Please design the shell over the front body of a toy spider. It hides the drive and carries the eyes. Datum: middle of the wheel axle, x to the tail, z up, mm.

- It meets the lower body at z -1.5, on an outline about 39 x 39. The gearbox reaches z 17.4.
- The deck has sockets for 1.4 pegs at (-6.8, ±12), top z 7.8, and nibs 1.4 wide at x -10 and -4.5, underside z 3.6, tips at y ±18.75.
- Legs swing through each side below z 2.4, within x 0.8 to 6.5 and 8.1 to 13.2, and the same in front.
- Fangs in front: 19.2 wide, up to z 10.8. Beside them a feeler leaves each (-15.3, ±12.5), 75 degrees forward of sideways, below z 3.2. A neck 8.2 thick leaves rearward at z 10. It already carries the abdomen, whose front reaches x 15.6 beside the neck, at z 14.
- Six lenses enter from below: 6 at (-18.9, ±3.7), 3.8 at (-15, ±8.6), 4.4 at (-2.5, ±7.3). Their insert has 1.4 pegs rising from z 15.1 at (-11.6, ±6.1).
- Removable shoulder panels start at z 9.45, with a gap of 0.25 to the shell.

A fingertip may press with 10 N. 60,000 a year, pressed on by hand.

A 1.2 mm skin in moulded ABS covers the works, and everything inside it hangs from that skin and points down. The shell therefore goes on from above without tools. Straight down, its rear rim would catch the abdomen by about 1.3 mm, so it comes down 1.6 mm forward of its place and moves back before the pegs reach their sockets.

Two 2.2 mm posts end in pegs for the deck's sockets. Pegs alone would leave the skirt loose, so four small windows over the front legs have sills at z 3.55, which snap under the deck's nibs.

The skirt has a round-topped arch for each leg, 6.1 mm wide for the middle legs and 5.5 mm for the outer ones, up to z 2.6. A lip 0.35 mm proud runs round each arch. Further notches pass feelers, fangs and neck.

The eye holes run straight down with draft, 0.15 mm wider than the lenses, so all six lenses enter together. Each hole flares at the skin. Two 3.3 mm bosses take the insert's pegs. The shoulders are cut out for the panels.

The part in CadQuery (millimetres):

```python
"""Head."""

import math
import cadquery as cq

WALL, PLATE, DRAFT, SEAM = 1.2, 1.1, 0.7, 0.15
PLAY = 0.2  # running clearance, across
CRUSH = 0.1
SNUG = 0.07
PEG_D = 1.4
PEG_L = 2.8
BOSS_D = 3.3
POST_D = 2.2
LEAD_IN = 0.3
RIM_Z = -1.5
HEAD_ROWS = {  # height: half outline, from the face round to the waist; each temple has a hollow between its eyes
    RIM_Z: [(-21.8, 0), (-21, 6), (-19, 11.5), (-16.3, 16), (-11.3, 19.5), (-4, 19.7), (3, 19.7), (11, 19.5), (15.2, 15.8), (16.8, 8), (17, 0)],
    4.8: [(-21.6, 0), (-20.8, 6), (-18.4, 11.2), (-15.5, 15.5), (-11, 19.2), (-4, 19.4), (3, 19.4), (10.9, 19.3), (14.9, 15.5), (16.1, 8), (16.2, 0)],
    8: [(-21.5, 0), (-20.7, 5.9), (-17.7, 10.7), (-13.5, 13.2), (-9.5, 16.5), (-4, 17.6), (3, 18), (9.5, 17.8), (13.8, 14.2), (15.2, 7.5), (15.3, 0)],
    10.5: [(-21.4, 0), (-20.6, 5.8), (-17.3, 10.5), (-12.8, 11.9), (-8.5, 12.5), (-3.5, 14.2), (3, 16.8), (8.8, 16.3), (12.8, 12.8), (14.5, 7), (14.7, 0)],
    14.5: [(-21.2, 0), (-20.3, 5.7), (-17, 10.2), (-12.4, 11.9), (-8, 12.1), (-3, 12.3), (2.4, 13.2), (7.2, 12.6), (10.9, 9.7), (13, 5.3), (13.4, 0)],
    17.5: [(-19.8, 0), (-18.9, 5.2), (-16, 9.3), (-11.8, 9.6), (-7.5, 8.4), (-2.5, 10.4), (1.8, 10.4), (5.2, 9.6), (7.8, 7.6), (9.6, 4), (10, 0)],
    20.2: [(-17.7, 0), (-17, 4), (-14.4, 7), (-11, 7.1), (-7.2, 6.3), (-3.2, 7.3), (0, 7.3), (2.4, 6.6), (4, 5), (4.8, 2.6), (5, 0)],
    21.4: [(-13, 0), (-12.5, 2), (-11.2, 3.3), (-9.4, 3.8), (-7.2, 3.9), (-4.8, 3.9), (-2.8, 3.8), (-1.2, 3.4), (-0.2, 2.6), (0.4, 1.4), (0.6, 0)],
    21.6: [(-9, 0), (-8.8, 0.7), (-8.3, 1.1), (-7.6, 1.3), (-6.7, 1.4), (-5.7, 1.4), (-4.8, 1.3), (-4.1, 1.2), (-3.6, 0.9), (-3.2, 0.5), (-3, 0)],
}
EYES = [(-18.9, 3.7, 6, 1), (-15, 8.6, 3.8, 0.8), (-2.5, 7.3, 4.4, 0.5)]  # x, y, diameter, depth of the rim under the skin
EYE_FLARE = 25
EYE_WEB_Z = 14
EYE_PEG = (-11.6, 6.1)
PANEL = [(7, 7.2), (-1.6, 12), (-1.6, 21), (18, 21), (12.5, 11.5)]  # the shoulder panel from above
PANEL_Z = 9.2
PANEL_R = 1.5
PANEL_CORNER = 3.5
HEAD_POST = (-6.8, 12)
NIBS, NIB_W, NIB_Y = (-10, -4.5), 1.4, (17.4, 18.35)  # where the deck catches in the head's windows: x, width, y of the windows' back and of their sills
FANG_BACK = -16.8
FANG_ARCH = [(10.2, -3), (10, 5), (8.4, 9.5), (5, 11.1), (2.2, 10.1), (0, 8)]
HIP_Y = 15.6
REAR_ARCHES = [(0.6, 6.7), (7.9, 13.4)]  # x limits round the third and fourth legs; the front ones mirror them
LEG_ARCH_Z, ARCH_LIP = 2.6, (0.7, 0.35)  # the lip round each arch: width, height
FEELER_ROOT = (-15.3, 12.5, 0.5)
FEELER_HEADING = -75
WORKS = 3.6  # the belly's floor lies this far below the axle and the deck this far above
DECK_BOSS_Z = WORKS + PLATE + PEG_L + LEAD_IN
CROWN_AT = (-4.5, 10)
WAIST_D = 8.2
SLOPE = math.tan(math.radians(DRAFT))

ARCHES = sorted([*REAR_ARCHES, *((-rear, -front) for front, rear in REAR_ARCHES)])
UP = cq.Vector(0, 0, 1)
DOWN = cq.Vector(0, 0, -1)
OUT = cq.Vector(0, 1, 0)


def post(at, way, d, length, draft=DRAFT):
    """A round post of diameter d at its free end, thickening along way."""
    return cq.Solid.makeCone(d / 2, d / 2 + length * math.tan(math.radians(draft)), length, cq.Vector(at), way)


def peg(at):
    """A press peg with a chamfered tip, pointing down."""
    return cq.Workplane("XY", origin=at).circle(PEG_D / 2).extrude(-PEG_L).faces("<Z").edges().chamfer(LEAD_IN)


def peg_hole(at, d=PEG_D, depth=PEG_L + 0.3, tight=CRUSH):
    """What is cut for a peg: three flats that it crushes, like the ribs of a knurl, and three slacker ones between them."""
    flats = cq.Workplane("XY", origin=at).polygon(3, 2 * (d - tight)).extrude(depth)
    slack = (
        cq.Workplane("XY", origin=at)
        .transformed(rotate=(0, 0, 60))
        .polygon(3, 2 * (d + tight - CRUSH / 2))
        .extrude(depth)
    )
    mouth = cq.Solid.makeCone((d + LEAD_IN) / 2, (d - LEAD_IN) / 2, 1.5 * LEAD_IN, cq.Vector(at), UP)
    return flats.intersect(slack).union(cq.Workplane(obj=mouth))


def dip(x, y, floor, rim):
    """The cut for a drafted pocket, which widens from its floor to its rim."""
    wide, long, g = x[1] - x[0], y[1] - y[0], (rim - floor) * SLOPE
    return (
        cq.Workplane("XY", origin=((x[0] + x[1]) / 2, (y[0] + y[1]) / 2, floor))
        .rect(wide, long)
        .workplane(offset=rim - floor)
        .rect(wide + 2 * g, long + 2 * g)
        .loft(ruled=True)
        .val()
    )


def both_sides(shapes):
    return [*shapes, *(shape.mirror("XZ") for shape in shapes)]


def whole(half):
    """An outline from its half, which starts on the centre line."""
    return [*half, *((x, -y) for x, y in reversed(half) if y)]


def loop(points):
    return cq.Wire.assembleEdges([cq.Edge.makeSpline(points, periodic=True, parameters=list(range(len(points) + 1)))])


def blend(values, t):
    """The value at t (0 to 1) on a smooth curve through evenly spaced values that never overshoots them."""
    k = min(int(t * (len(values) - 1)), len(values) - 2)
    u, rises = t * (len(values) - 1) - k, [b - a for a, b in zip(values, values[1:])]
    slopes = [rises[0], *(2 * p * q / (p + q) if p * q > 0 else 0 for p, q in zip(rises, rises[1:])), rises[-1]]
    return values[k] + rises[k] * u * u * (3 - 2 * u) + slopes[k] * u * (1 - u) ** 2 - slopes[k + 1] * u * u * (1 - u)


def head_ring(t):
    rows = list(HEAD_ROWS.values())
    half = [(blend([row[i][0] for row in rows], t), blend([row[i][1] for row in rows], t)) for i in range(len(rows[0]))]
    return [cq.Vector(x, y, blend(list(HEAD_ROWS), t)) for x, y in whole(half[::-1])]


def head_body(depth=0):
    """The head's outer form, or the form that lies so deep under it and runs on below the rim."""
    rings = []
    for t in ((k / 24) ** 1.5 for k in range(25)):
        ring, below, above = head_ring(t), head_ring(max(t - 0.02, 0)), head_ring(min(t + 0.02, 1))
        normals = [(ring[(i + 1) % len(ring)] - ring[i - 1]).cross(above[i] - below[i]).normalized() for i in range(len(ring))]
        points = [p - n * depth for p, n in zip(ring, normals)]
        rings.append(points if 0 < t < 1 else [cq.Vector(p.x, p.y, ring[0].z - depth * (1 if t else 0.1)) for p in points])
    return cq.Solid.makeLoft([loop(points) for points in rings])


SKIN = head_body()
MID_WALL = head_body(WALL / 2)


def eye_planes():
    """The plane and diameter of each eye on the right, sunk a little into the skin."""
    planes = []
    for x, y, d, sunk in EYES:
        inside = cq.Edge.makeLine(cq.Vector(x, y, 0), cq.Vector(x, y, 30)).intersect(SKIN)
        at = max(inside.Vertices(), key=lambda v: v.Z).Center()
        normal = SKIN.facesIntersectedByLine((x, y, 30), (0, 0, -1))[0].normalAt(at)
        planes.append((cq.Plane(at - normal * sunk, normal.cross(UP), normal), d))
    return planes


def eye_column(plane, d, above):
    """An eye's outline carried down along Z with draft, so that all six go in from below."""
    ends = [
        cq.Workplane(cq.Plane(plane.origin + cq.Vector(0, 0, z), plane.xDir, plane.zDir)).circle(d / 2 - z * 2.5 * SLOPE).val()
        for z in (-10, above)
    ]
    return cq.Solid.makeLoft(ends, True)


def eye_holes():
    """A way for each eye from below, and its flared socket in the skin."""
    tools = []
    for plane, d in eye_planes():
        tools.append(eye_column(plane, d + SEAM, 4))
        tools.append(post(plane.origin - plane.zDir * 0.1, plane.zDir, d - 0.3, 3, EYE_FLARE))
    return both_sides(tools)


def panel_prism():
    """The shoulder panel's outline seen from above, with draft, and its lower front corner rounded."""
    outline = cq.Wire.makePolygon([cq.Vector(x, y, PANEL_Z) for x, y in PANEL], close=True)
    outline = outline.fillet2D(PANEL_R, outline.Vertices())
    top = outline.offset2D(20 * SLOPE)[0].translate(cq.Vector(0, 0, 20))
    rounded = (
        cq.Workplane("XY", origin=(PANEL[1][0] - 0.1, 0, PANEL_Z - 0.1))
        .box(40, 60, 40, centered=(False, True, False))
        .edges("|Y")
        .fillet(PANEL_CORNER)
    )
    return cq.Workplane(obj=cq.Solid.makeLoft([outline, top], True)).intersect(rounded).val()


def nib_windows():
    """Two small windows over the front legs on either side; the deck's nibs snap onto their sills."""
    half = (NIB_W + 2 * PLAY) / 2
    return both_sides([dip((x - half, x + half), (NIB_Y[0], NIB_Y[1] + 3), WORKS - PLAY / 4, PANEL_Z + 3) for x in NIBS])


def arch(width, top, plane, length):
    """A round-topped notch, open downward, that runs along the plane's normal."""
    r = width / 2
    return (
        cq.Workplane(plane)
        .moveTo(r, top - r)
        .lineTo(r + 0.1, RIM_Z - 1.5)
        .lineTo(-r - 0.1, RIM_Z - 1.5)
        .lineTo(-r, top - r)
        .threePointArc((0, top), (r, top - r))
        .close()
        .extrude(length)
        .val()
    )


def leg_arches(lip=0):
    return [
        arch(rear - front + 2 * lip, LEG_ARCH_Z + lip, cq.Plane(((front + rear) / 2, HIP_Y - 1, 0), (-1, 0, 0), OUT), 30)
        for front, rear in ARCHES
    ]


def head_notches():
    """Ways through the skirt for legs, feelers, fangs and the gearbox's tail."""
    feeler = arch(3.9, 3.4, cq.Plane((0.15, -0.5, 0), (-1, 0, 0), OUT), 30)
    feeler = feeler.moved(cq.Location((FEELER_ROOT[0], FEELER_ROOT[1], 0), (0, 0, 1), -FEELER_HEADING))
    fangs = (
        cq.Workplane("YZ", origin=(FANG_BACK + 2, 0, 0))
        .moveTo(0, FANG_ARCH[0][1])
        .lineTo(*FANG_ARCH[0])
        .lineTo(*FANG_ARCH[1])
        .spline(FANG_ARCH[2:], tangents=[(-0.04, 1), (-1, -1.2)], includeCurrent=True)
        .close()
        .extrude(-30)
        .mirror("XZ", union=True)
        .val()
    )
    waist = arch(WAIST_D + 2 * SEAM, CROWN_AT[1] + WAIST_D / 2 + SEAM, cq.Plane.named("YZ", (9, 0, 0)), 30)
    return [*both_sides([*leg_arches(), feeler]), fangs, waist]


def under_skin(at, d=POST_D):
    """A post that hangs from the head's skin down to this point."""
    return cq.Workplane(obj=post(at, UP, d, 25)).intersect(cq.Workplane(obj=MID_WALL))


def arch_lips():
    """The skirt swells into a lip round each leg."""
    return (
        cq.Workplane("XY")
        .newObject(leg_arches(ARCH_LIP[0]))
        .combine()
        .intersect(cq.Workplane(obj=head_body(-ARCH_LIP[1])))
        .cut(cq.Workplane(obj=MID_WALL))
        .mirror("XZ", union=True)
    )


head = cq.Workplane(obj=SKIN).cut(cq.Workplane(obj=head_body(WALL))).union(arch_lips())
openings = [*head_notches(), *eye_holes(), *nib_windows(), *both_sides([panel_prism()])]
head = cq.Workplane(obj=head.val().cut(*openings)).clean()

# posts that peg into the deck, and bosses that carry the eyes
for side in (1, -1):
    at = (HEAD_POST[0], side * HEAD_POST[1], DECK_BOSS_Z)
    head = head.union(under_skin(at)).union(peg(at))
    at = (EYE_PEG[0], side * EYE_PEG[1], EYE_WEB_Z + PLATE)
    head = head.union(under_skin(at, BOSS_D)).cut(peg_hole(at, tight=SNUG))

result = head
```
